A servo steers each wheel of a patrol robot through one pair of spur gears in a closed, greased case. Design the small gear on the servo's shaft.

- Mating gear: 40 teeth, module 1.5, 20° pressure angle, 14 mm wide, at 45 mm centres.
- Shaft: 10 mm, with a key 3 mm wide and 18 mm long whose top is 6.1 mm from the axis.
- Heights from the case floor: mating teeth from 6 to 20 mm, servo's mounting plate at 34 mm. The shaft runs on into a bush in the floor.
- The servo is lowered in with this gear already on its shaft, so the teeth enter mesh endwise, lower end first.
- Load: 30 N m peak at the large gear, in both directions, with little backlash.
- Yearly need: 320.

At 45 mm centres a 40-tooth gear of module 1.5 leaves 20 teeth for this one, enough to avoid undercut. The peak load on a tooth is 30 N m / 0.030 m = 1,000 N. Bending is about 1,000 / (14 × 1.5 × 0.32) = 150 MPa, and the key presses on its slot with about 140 MPa. 42CrMo4 carries both easily.

The blank is turned, the teeth hobbed and the keyway broached. The teeth are 16 mm wide, so they overlap the mating ones by 1 mm at each end and the height needs no shimming. They are thinned by 0.12 mm for backlash. Their lower ends are chamfered by 1 mm, to find the gaps as the servo goes down.

Above the teeth is a hub, 22 mm across and 10 high, with an M4 set screw opposite the key. It is smaller than the 26.25 mm root circle, so the hob runs out over it. The whole is 26 mm long, and blackened.

The part in CadQuery (millimetres):

```python
"""Pinion. z runs up the shaft from the lower end of the teeth, which stands 5 mm above the case floor."""

import math
import cadquery as cq

MODULE = 1.5
BACKLASH = 0.12
TOOTH_CHAMFER = 1
PINION_TEETH = 20
PINION_W = 16
PINION_HUB = (22, 10)
PINION_BORE = 10
PINION_KEY = (3, 6.4)
SET_SCREW = 4


def gear_outline(teeth):
    """Spur teeth of 20 degrees, one of them on +x."""
    pitch = MODULE * teeth / 2
    root, tip = pitch - 1.25 * MODULE, pitch + MODULE
    width, pressure = math.pi * MODULE / 4 - BACKLASH / 2, math.radians(20)
    base = pitch * math.cos(pressure)
    involute = lambda a: math.tan(a) - a
    on = lambda r, a: (r * math.cos(a), r * math.sin(a))

    def flank(r):
        return width / pitch + involute(pressure) - involute(math.acos(min(base / r, 1)))

    step, middle = math.tau / teeth, (base + tip) / 2
    profile = cq.Workplane("XY").moveTo(*on(root, -flank(base)))
    for a in (k * step for k in range(teeth)):
        profile = (
            profile.lineTo(*on(base, a - flank(base)))
            .threePointArc(on(middle, a - flank(middle)), on(tip, a - flank(tip)))
            .threePointArc(on(tip, a), on(tip, a + flank(tip)))
            .threePointArc(on(middle, a + flank(middle)), on(base, a + flank(base)))
            .lineTo(*on(root, a + flank(base)))
            .lineTo(*on(root, a + step - flank(base)))
        )
    return profile.close()


def chamfer_tool(teeth):
    """Breaks the ends of the teeth that slide into mesh."""
    tip = MODULE * (teeth + 2) / 2
    return (
        cq.Workplane("XZ")
        .polyline([(tip - TOOTH_CHAMFER, 0), (tip + 1, 0), (tip + 1, TOOTH_CHAMFER + 1)])
        .close()
        .revolve(360, (0, 0), (0, 1))
    )


PINION_H = PINION_W + PINION_HUB[1]
PINION_SET_Z = PINION_W + PINION_HUB[1] / 2

hub = cq.Workplane("XY", origin=(0, 0, PINION_W)).circle(PINION_HUB[0] / 2).extrude(PINION_HUB[1])
bore = cq.Workplane("XY").circle(PINION_BORE / 2).extrude(PINION_H)
keyway = cq.Workplane("XY").box(PINION_KEY[1], PINION_KEY[0], PINION_H, centered=(False, True, False))

# Threads are plain, at their major diameter.
set_screw_hole = (
    cq.Workplane("YZ", origin=(-PINION_HUB[0] / 2, 0, PINION_SET_Z))
    .circle(SET_SCREW / 2)
    .extrude(PINION_HUB[0] / 2)
)

result = (
    gear_outline(PINION_TEETH)
    .extrude(PINION_W)
    .cut(chamfer_tool(PINION_TEETH))
    .union(hub)
    .cut(bore)
    .cut(keyway)
    .cut(set_screw_hole)
)
```
